We need a stand for the satellite receiver, which also contains the compass. It goes at the top of the electronics stack, under the canopy, where it sees the sky and is away from the power leads.

Two 20 mm hexagonal spacers with M3 threads rise from the deck below, 30 mm to either side of the centre line. Take the midpoint between their tops as datum. The receiver is 40 × 40 mm with 15 mm corners and weighs 30 g; its centre must be 3 mm ahead of the datum, and it is fixed by foam tape on its flat underside. The canopy leaves 45 mm to either side of the centre line at this level.

The part must not disturb the compass. It lives in a dry room and sees motor vibration. Quantity: 1,000 a year.

A compass rules out steel. Aluminium 5052-H32 is non-magnetic, and a flat piece 1.5 mm thick can be laser cut without tooling.

The outline follows the two jobs. A disc of 40 mm diameter, centred 3 mm ahead of the datum, supports the receiver across its full width and gives the tape its area. A strip 12 mm wide with round ends runs across it to the two spacers. The strip is 72 mm long in all, so it ends 36 mm from the centre line, 9 mm inside the canopy's limit.

The holes are 3.4 mm for M3 and keep 4.3 mm of metal to the strip's edges. Where strip and disc meet, 3 mm fillets remove the sharp inner corners at which vibration could start a crack. Everything else is left away, since the load is 30 g.

CAD program (OpenSCAD, mm):

```openscad
// Antenna plate. +y points ahead and z = 0 is the underside; the midpoint between the spacers' tops is at (0, 37, 0).

$fn = 96;

M3_CLEAR = 3.4;
BOARD_SCREWS = [for (y = [-47, 37], s = [-1, 1]) [s * 30, y]];
PLATE = 1.5;
ANTENNA_Y = 40;

module outline() {
    // 3 mm fillets where the disc meets the bar
    offset(r = -3) offset(delta = 3) {
        hull()
            for (i = [2, 3])
                translate(BOARD_SCREWS[i]) circle(d = 12);
        translate([0, ANTENNA_Y]) circle(r = 20);
    }
}

linear_extrude(height = PLATE)
    difference() {
        outline();
        for (i = [2, 3])
            translate(BOARD_SCREWS[i]) circle(d = M3_CLEAR);
    }
```
